A paint spray gun needs a fluid nozzle that ends in a 1.3 mm orifice, seals against a needle and lets atomising air past to 5.7 mm² of cap openings. Measured from the head's front face, the 6061-T6 head (yield about 275 MPa) has an M12 × 1 thread 3.5 to 11 mm deep and a 60° cone, 9.05 mm wide at 12.5 mm deep, narrowing to a 7.25 mm paint bore; forward of the face, a distribution ring with an 18 mm bore must be held down at 9 mm, and the air cap centres on a cone 19.2 mm across at 11.8 mm and 18 mm at 13 mm, its 3.4 mm centre hole ending at 21.5 mm. The 3 mm needle shuts with a 60° cone, which is then 1.3 mm across at 19.5 mm; solvent paint runs inside, air at up to 6 bar outside, and 30,000 a year are removed often with a spanner.

Solvent, daily cleaning and a sliding needle call for stainless steel 303, turned from bar and passivated. The needle's seat is cut last, in one chucking with the thread and tail cone, so that all three share an axis.

The tail is a 60° cone that seals metal to metal. Tightened to 10 N·m, the thread gives about 4.2 kN. Over the 21 mm² of projected contact that is 200 MPa, below the head's yield.

A 21 mm flange holds the distribution ring, and its front is the cap's cone. Six 1.8 mm holes through it pass 15.3 mm², 2.7 times the openings they feed. They lie beside the flats of a 13 mm hexagon, so the spanner's faces stay whole.

The paint bore is 6.1 mm, which leaves room round the needle. The tip is 2.5 mm across, leaving a 0.45 mm air gap in the cap, and stands 0.5 mm proud of it.

The part in CadQuery (millimetres):

```python
"""Nozzle."""

from math import cos, radians, tan
import cadquery as cq

HEAD_X = 22
M12 = (12, 1)
SEAT_CONE = 30
FLARE = 2 * tan(radians(SEAT_CONE))
NOZZLE_FLOOR = 12.5
PAINT_BORE = 7.25
NOZZLE_SEAT_W = 0.9
ORIFICE = 1.3
SEAT_X = 2.5
BAFFLE_TOP = 9
NOZZLE_SEAT, NOZZLE_SHOULDER, NOZZLE_AF, NOZZLE_HEX_TOP = PAINT_BORE + 2 * NOZZLE_SEAT_W, 13, 13, 17  # tightened to 10 Nm
NOZZLE_OUT = [*((d, (d - NOZZLE_SEAT) / FLARE - NOZZLE_FLOOR) for d in (7.4, 10.6)), (10.6, -10), (M12[0], -9.3), (M12[0], BAFFLE_TOP),
              (21, BAFFLE_TOP), (21, 10), (18, NOZZLE_SHOULDER), (14.9, NOZZLE_SHOULDER), (14.9, NOZZLE_HEX_TOP - 0.4), (12.6, NOZZLE_HEX_TOP),
              (2.5, 19.5), (2.5, HEAD_X)]
NOZZLE_GROOVES = [(10.5, -2.5, BAFFLE_TOP)]
NOZZLE_BORE, SEAT_MOUTH = 6.1, 6
NEEDLE_SEAT = [(d, HEAD_X - SEAT_X - (d - ORIFICE) / FLARE) for d in (SEAT_MOUTH, ORIFICE)]  # the needle shuts on this cone
NOZZLE_DRILLS = [(NOZZLE_BORE, NEEDLE_SEAT[0][1]), (ORIFICE, HEAD_X + 1)]
NOZZLE_HOLES, NOZZLE_HOLE_D, NOZZLE_RING = 6, 1.8, 15


def turned(outline):
    """A round piece from its outline of diameters and heights, closed along its axis."""
    points = [(0, outline[0][1]), *[(d / 2, z) for d, z in outline], (0, outline[-1][1])]
    return cq.Workplane("XZ").polyline(points).close().revolve(360, (0, 0, 0), (0, 1, 0))


def drilled(d, start, end):
    """The outline of a drilled hole with its 118 degree point."""
    return [(d, start), (d, end), (0.02, end + d / 2 / tan(radians(59)))]


def with_hexagon(piece, across, start, end):
    """Six flats milled on a turned piece."""
    flats = (
        cq.Workplane("XY", origin=(0, 0, start))
        .transformed(rotate=(0, 0, 30))
        .circle(across)
        .polygon(6, across / cos(radians(30)))
        .extrude(end - start)
    )
    return piece.cut(flats)


nozzle = turned(NOZZLE_OUT).cut(turned(NEEDLE_SEAT))
for d, start, end in NOZZLE_GROOVES:
    groove = (
        cq.Workplane("XZ")
        .moveTo(d / 2, start)
        .rect(20, end - start, centered=False)
        .revolve(360, (0, 0, 0), (0, 1, 0))
    )
    nozzle = nozzle.cut(groove)

nozzle = with_hexagon(nozzle, NOZZLE_AF, NOZZLE_SHOULDER, NOZZLE_HEX_TOP)
for d, end in NOZZLE_DRILLS:
    nozzle = nozzle.cut(turned(drilled(d, NOZZLE_OUT[0][1], end)))

# atomising air
air_holes = (
    cq.Workplane("XY", origin=(0, 0, BAFFLE_TOP))
    .polarArray(NOZZLE_RING / 2, 0, 360, NOZZLE_HOLES)
    .circle(NOZZLE_HOLE_D / 2)
    .extrude(6)
)

result = nozzle.cut(air_holes)
```
